This bracket links two joints of a small robot's right hip: it hangs from the one that turns the leg and carries the drive that rolls it outward. From the hip's pitch axis (x forward, y outboard, z up), the turning hub faces down at x = -6, z = 27.5, with a 6.3 mm bore and six M2 holes on 12 mm. The pelvis's underside, beneath which the bracket turns, is at z = 28.3. The roll drive's axis runs fore and aft at z = -5; its case fills x = -38.7 to -15.7, is 20 mm wide, and reaches 10 mm one way and 30 mm the other, with M2 holes 12.5 and 26 mm along that tail and 16 mm discs at both ends. It stalls at 1.5 N m and rolls the thigh from -10° to 35°; the thigh's inboard cheek is rounded to 13.4 mm about the pitch axis, and its cover reaches 24 mm from that axis between y = 17 and 20.5; 40 a year, indoors.

The stall torque runs fore and aft, so it twists the neck between drive and hub. A 3 mm plate under the hub would be soft in twist. A rib 9 mm wide runs below it, inboard of the thigh's swing. The driver's ways to the hub's screws pierce this rib, so its strength at stall has to be tested.

The drive enters from below, tail up, into a box with 1.4 and 1.6 mm walls. When the leg rolls out 35°, the top of the thigh's cover swings inboard, toward the box. So the box leans 16° inboard, and its outer front corner is cut back.

PA12 powder printing suits the slanted pocket. The bracket lies on its side, with the layers running along the rib.

Three countersunk screws hold the drive, one in front and two behind, so it can't rock. A spigot centres the plate in the hub. The box is open at the inboard plug, and a small saddle behind takes a cable tie.

The part in CadQuery (millimetres):

```python
"""Hip bracket right.

It is drawn as a left one, with +y outboard, and mirrored at the end: the finished part has its outboard side toward -y.
"""

import cadquery as cq

HIP_YAW_X = -6
HIP_ROLL_Z = -5
WALL, GAP, PLAY = 1.8, 0.8, 0.15  # shell wall, least gap between links that move, play round what lies in a pocket
FIT = 0.1
FACE = 14.5
SERVO_W = 20
SERVO_T = 23
SERVO_TOP = 30
HORN_D = 16
HORN_PCD = 12
CASE_HOLES = (12.5, 20.5)
STRONG_HOLES = (12.5, 26)
HORN_HOLE = 2.8
SOCKET_BAY = (7, 6.5, 8.5)  # a corner of the tail, cut back for each of the two bus sockets
M2_CLEAR = 2.2
FLAT_D, FLAT_BORE = 3.5, 4.1  # every screw that enters a servo is countersunk: its cone leaves the link no play to slip in
HUB_GRIP = 7.8
CASE_GRIP = 1.5
TIE_W = 1.8
TIE_BAR = 1.4
TIE_ROOM = 1.3
LOOM_D = 4.6  # what the hip tie is drawn tight on

HUB_TOP = 20.5  # from a servo's middle to the plate that its hub hangs on
HUB_BORE = (6.3, 2.5)
HIP_PLATE = -12.7
ROLL_SERVO_LEAN = 16
HIP_YAW_Z = 48
HIP_ROLL_X = HIP_PLATE - FACE
HIP_YAW_HORN = cq.Plane(origin=(HIP_YAW_X, 0, HIP_YAW_Z), xDir=(0, 1, 0), normal=(0, 0, -1))
HIP_RIB = [(-15, 12), (-10, 14), (-6, 16.5), (2, 22), (2, 25), (-15, 25)]  # under the hip bracket's plate, inboard of where the thigh swings
HORN_SLOT = HORN_D / 2 + GAP  # half the opening that a horn turns in
TIE_STAND = TIE_BAR + TIE_ROOM  # a saddle's height, where the wall can't be pierced


def leaned(part):
    """That servo's tail leans inboard, out of the hip cover's way."""
    return part.rotate((0, 0, 0), (1, 0, 0), ROLL_SERVO_LEAN).translate((0, 0, HIP_ROLL_Z))


def block(x, y, z):
    """A box between two x, two y and two z."""
    size = [b - a for a, b in (x, y, z)]
    return cq.Workplane("XY").box(*size, centered=False).translate((x[0], y[0], z[0]))


def countersinks(seats, grip, reach=4, d=M2_CLEAR):
    """Clearance holes for flat heads, counterbored from the head's top outward."""
    hole, bore, head = d / 2, FLAT_BORE / 2, FLAT_D / 2
    tool = (
        cq.Workplane("XZ")
        .polyline([(0, -grip - 0.1), (hole, -grip - 0.1), (hole, hole - head), (bore, bore - head), (bore, reach), (0, reach)])
        .close()
        .revolve(360, (0, 0, 0), (0, 1, 0))
        .val()
    )
    return seats.eachpoint(lambda at: tool.moved(at), True)


def tail(face, holes=CASE_HOLES[:1]):
    """Screws in the roll servo's case, in the horn's face (1) or the back (-1)."""
    seat = cq.Plane(origin=(HIP_ROLL_X + face * (SERVO_T / 2 + CASE_GRIP), 0, 0), xDir=(0, 0, 1), normal=(face, 0, 0))
    return cq.Workplane(seat).pushPoints([(at, 0) for at in holes])


top, wide, plate = SERVO_TOP + PLAY, SERVO_W / 2 + PLAY, HIP_YAW_Z - HUB_TOP
back, front = (HIP_ROLL_X + way * (SERVO_T / 2 + FIT) for way in (-1, 1))
behind, ahead, under = back + FIT - CASE_GRIP, front - FIT + CASE_GRIP, plate - 3
side = [(behind, 7), (back - 1, -3), (ahead, -3), (ahead, top + WALL), (back, top + WALL), (behind, top)]

# the shell round the roll servo
shell = (
    cq.Workplane("XZ")
    .polyline(side)
    .close()
    .extrude(wide + 1.6, both=True)
    .faces("<Y or >Y")
    .edges()
    .chamfer(0.9)
)

# the plate under the yaw servo's hub, and its ribs
hub_plate = (
    block((front - 4, HIP_YAW_X + 10), (-10, 10), (under, plate))
    .edges("|Z and >X")
    .fillet(9.5)
    .edges("|Z and <X")
    .fillet(3)
)
rib = cq.Workplane("XZ", origin=(0, -0.5, 0)).polyline(HIP_RIB).close().extrude(9)
left = (
    leaned(shell)
    .union(hub_plate)
    .union(rib)
    .union(block((front, -9), (-wide - 0.7, 0.5), (14.5, under)))
    .cut(block((behind - 1, 0), (-20, 20), (plate, plate + 5)))
)

# the spigot by which the plate finds its hub
hub_pilot = (
    cq.Workplane("XY", origin=(HIP_YAW_X, 0, plate))
    .circle(HUB_BORE[0] / 2 - PLAY)
    .extrude(2)
    .faces(">Z")
    .edges()
    .chamfer(0.3)
)
left = left.union(hub_pilot)

# the servo's pocket, with a flared mouth
pocket = block((back, front), (-wide, wide), (-5, top))
lead_in = (
    cq.Workplane("XY", origin=(HIP_ROLL_X, 0, -3))
    .rect(front - back + 1, 2 * wide + 1)
    .workplane(offset=0.5)
    .rect(front - back, 2 * wide)
    .loft(ruled=True)
)
arch = (
    block((behind - 1, ahead + 0.1), (-HORN_SLOT, HORN_SLOT), (-5, HORN_SLOT))
    .edges("|X and >Z")
    .fillet(HORN_SLOT - 0.1)
)
socket = block((behind - 1, back + 9), (-13, -3.5), (top - SOCKET_BAY[0], top + 5))  # open over the inboard socket
cover = (
    cq.Workplane("YZ", origin=(front - 5.5, 0, 0))
    .polyline([(wide, 14), (wide + 2, 12), (wide + 2, 28), (wide - 2, 28), (wide - 2, 16)])
    .close()
    .extrude(ahead + 1 - (front - 5.5))
)  # room for the hip cover
for room in (pocket, lead_in, arch, socket, cover):
    left = left.cut(leaned(room))

# the tunnel that a cable tie is fed through, under a bar on a saddle
tie_x, tie_y, tie_z = behind - TIE_STAND, -9.5, 12
x, y = TIE_W / 2 + 0.5, LOOM_D / 2
saddle = block((tie_x, tie_x + TIE_STAND + 0.8), (tie_y - y, tie_y + y), (tie_z - x - 1.8, tie_z + x + 1.8))
bar = block((tie_x, tie_x + TIE_BAR), (tie_y - y, tie_y + y), (tie_z - x, tie_z + x))
tunnel = block(
    (tie_x - 0.5, tie_x + TIE_STAND),
    (tie_y - y - TIE_ROOM, tie_y + y + TIE_ROOM),
    (tie_z - x, tie_z + x),
).cut(bar)
left = left.union(saddle).cut(tunnel)

# the ring of screw holes, and the hole over the horn's own screw
hub_screws = cq.Workplane(HIP_YAW_HORN).workplane(offset=FACE + HUB_GRIP).polarArray(HORN_PCD / 2, 0, 360, 6)
horn_hole = cq.Workplane(HIP_YAW_HORN).workplane(offset=FACE - 1).circle(HORN_HOLE / 2).extrude(1 + HUB_GRIP + 15)
left = left.cut(countersinks(hub_screws, HUB_GRIP, 15)).cut(horn_hole)

# the screws in the roll servo's case
for seats in (tail(1), tail(-1, STRONG_HOLES)):
    left = left.cut(leaned(countersinks(seats, CASE_GRIP)))

result = left.mirror("XZ")
```
